Grape stems are cut between a blade on one jaw and a plastic anvil on the other. This brief covers the blade.

- Datum: the line where blade and anvil meet, and the top face of the blade's finger.
- Finger: its top is 8 mm wide, from 22 to 30 mm behind the line. It has two M3 threads, 26 mm behind the line and 33 mm apart. The flat runs from 5 mm before the first thread to 46 mm beyond it.
- Anvil: 42 mm long, from 4.5 mm before the first thread's place; it stands from 0 to 4 mm above the datum face.
- A sprung pad works directly below, so nothing may hang under the finger's top.
- Stems: 4 to 12 mm, green or woody. Cutting force: 150 N.
- Juice and dew; washed daily; users replace it.
- 20 a year, plus spares.

Daily washing and acid juice call for stainless steel, and a lasting edge calls for one that hardens. 420 does both. The blank is laser cut while soft, then hardened and ground.

The blade is a flat plate of 42 × 30 × 1.5 mm, as long as the anvil, so a stem is cut wherever it lies. It rests on the finger for 8 mm and reaches 22 mm beyond it to the anvil.

The edge has a single 20° bevel, 4.1 mm wide. With the bevel facing down, the edge lies 1.5 mm above the finger, well inside the anvil's 4 mm, and nothing hangs below. A one-sided bevel pushes the blade sideways, here up off the finger, with up to 150 N / tan 20° = 410 N if nothing rubs. Only the screws hold it down, 26 mm behind the edge, where their holes leave 35 mm of its length. That gives about 810 MPa if all of this length bends, which hardened 420 still bears.

Two 3.4 mm holes take the M3 screws, so a worn blade is changed with one key. But they lie alike from both ends, so the blade also goes on upside down: its edge then lies level with the finger's top, at the anvil's lower rim, and the cut pushes it down past the anvil. So the face without the bevel bears the word UP, etched 5 mm high and 0.05 mm deep between the holes after grinding. If no word shows between the screws, the blade is upside down.

The part in CadQuery (millimetres):

```python
"""Blade, drawn upside down: z = 0 is its upper face when fitted, and the face at z = 1.5 rests on the finger. The edge lies at y = -10."""

import math
import cadquery as cq

FINGER_SIDES = (12, 20)
CUT_LINE = -10
BLADE_LENGTH = 42
BLADE = 1.5
BLADE_BEVEL = 20
BLADE_SCREWS = (4.5, 37.5)
MARK_DEPTH = 0.05  # etched after grinding
MARK_U = [(-3.1, 0, 0.8, 5), (-2, -2.1, 3, 0.8), (-0.9, 0, 0.8, 5)]  # strokes: middle, width, height
MARK_P = [(0.9, 0, 0.8, 5), (2, 2.1, 3, 0.8), (2, 0, 3, 0.8), (3.1, 1.05, 0.8, 2.9)]
CLEAR = {3: 3.4, 4: 4.5, 5: 5.5, 6: 6.6, 8: 9}


def jaw_insert(thickness, edge):
    """A plate on a finger's top, from its working edge to the finger's outer face."""
    return (
        cq.Workplane("XY", origin=(0, edge, 0))
        .box(BLADE_LENGTH, FINGER_SIDES[1] - edge, thickness, centered=False)
        .faces(">Z")
        .workplane(origin=(0, 0, 0))
        .pushPoints([(x, sum(FINGER_SIDES) / 2) for x in BLADE_SCREWS])
        .hole(CLEAR[3])
    )


def etch_mark():
    """The word UP between the holes, to be read from above when the blade is fitted."""
    on = cq.Plane(origin=(BLADE_LENGTH / 2, sum(FINGER_SIDES) / 2, 0), xDir=(-1, 0, 0), normal=(0, 0, -1))
    word = cq.Sketch()
    for x, y, width, height in MARK_U + MARK_P:
        word = word.push([(x, y)]).rect(width, height).reset()
    return cq.Workplane(on).placeSketch(word.clean()).extrude(-MARK_DEPTH)


bevel = (
    cq.Workplane("YZ")
    .polyline([(CUT_LINE, 0), (CUT_LINE + BLADE / math.tan(math.radians(BLADE_BEVEL)), BLADE), (CUT_LINE, BLADE)])
    .close()
    .extrude(BLADE_LENGTH)
)

result = jaw_insert(BLADE, CUT_LINE).cut(bevel).cut(etch_mark())
```
